In the robot's drive a friction clutch protects the gears. This part is its inner, driven disc: a friction pad presses on it and it turns the shaft.

Datum: the outer face of the motor plate, square to the shaft. The shaft is 6 mm, with a hardened cross pin, 2 mm × 14 mm, centred 2.5 mm out. The pad, 44 mm outside and 22 mm inside, starts 5 mm out. Four screw heads stand 1.65 mm proud of the plate, 5.7 mm across, about 16 mm from the shaft's axis. Nothing may rub on them or on the plate.

A spring presses the pad on with 410 N, and the cross pin has to carry that thrust. When the clutch slips, this disc passes 2.4 N m, half the total, and gets hot. It runs dry under a cover. We build 25 robots a year, with one each.

Heat and rubbing call for steel, and C45 turned from bar gives a true friction face. It is blackened against rust.

The disc is 44 mm across, as the pad is, but only 2.5 mm thick, because the screw heads lie beneath it. A boss 20 mm across and 2 mm high carries it over them: the hub starts 0.5 mm from the plate, the boss passes inside the ring of heads, and the disc clears them by 0.85 mm.

The cross pin lies in a slot 2.2 mm wide, 16 mm long and 3 mm deep. The slot's floor takes the thrust and its flanks the torque: 2.4 N m at a mean radius of 5 mm is 240 N an end, or 30 MPa. The slot is closed by the boss's rim, so the pin cannot work out.

The pin supports the hub along one line only, so 205 N on each half, 10.9 mm out, bends it over the pin: 205 × 10.9 × 3.1 mm / 85 mm⁴ is about 80 MPa, which C45 carries.

The model, in FreeCAD:

```python
"""Slipper hub. z = 0 is the boss's face, 0.5 mm out from the motor plate, and z runs away from the plate."""

import FreeCAD as App
import Part
from FreeCAD import Vector

LEAD_IN = 0.3
DRIVE_PIN_D = 2
DRIVE_SLOT = 3
DRIVE_SLOT_L = 16
SHAFT_D = 6
SLIPPER_D = 44
SLIPPER_HUB_T = 4.5


def seat(shape, d, depth):
    """Cuts a bore that something slides into, with a lead-in at its mouth."""
    bore = Part.makeCylinder(d / 2, depth)
    lead_in = Part.makeCone(d / 2 + LEAD_IN, d / 2 - LEAD_IN, 2 * LEAD_IN)
    return shape.cut(bore).cut(lead_in)


def slot(length, width, depth):
    """A slot with round ends, centred on z and long in x."""
    r = width / 2
    x = length / 2 - r
    edges = [
        Part.LineSegment(Vector(-x, -r, 0), Vector(x, -r, 0)).toShape(),
        Part.Arc(Vector(x, -r, 0), Vector(x + r, 0, 0), Vector(x, r, 0)).toShape(),
        Part.LineSegment(Vector(x, r, 0), Vector(-x, r, 0)).toShape(),
        Part.Arc(Vector(-x, r, 0), Vector(-x - r, 0, 0), Vector(-x, -r, 0)).toShape(),
    ]
    return Part.Face(Part.Wire(edges)).extrude(Vector(0, 0, depth))


boss = Part.makeCylinder(10, 2)
flange = Part.makeCylinder(SLIPPER_D / 2, SLIPPER_HUB_T - 2, Vector(0, 0, 2))
hub = boss.fuse(flange).removeSplitter()
hub = seat(hub, SHAFT_D, SLIPPER_HUB_T)
hub = hub.cut(slot(DRIVE_SLOT_L, DRIVE_PIN_D + 0.2, DRIVE_SLOT))

result = hub
Part.show(result)
```
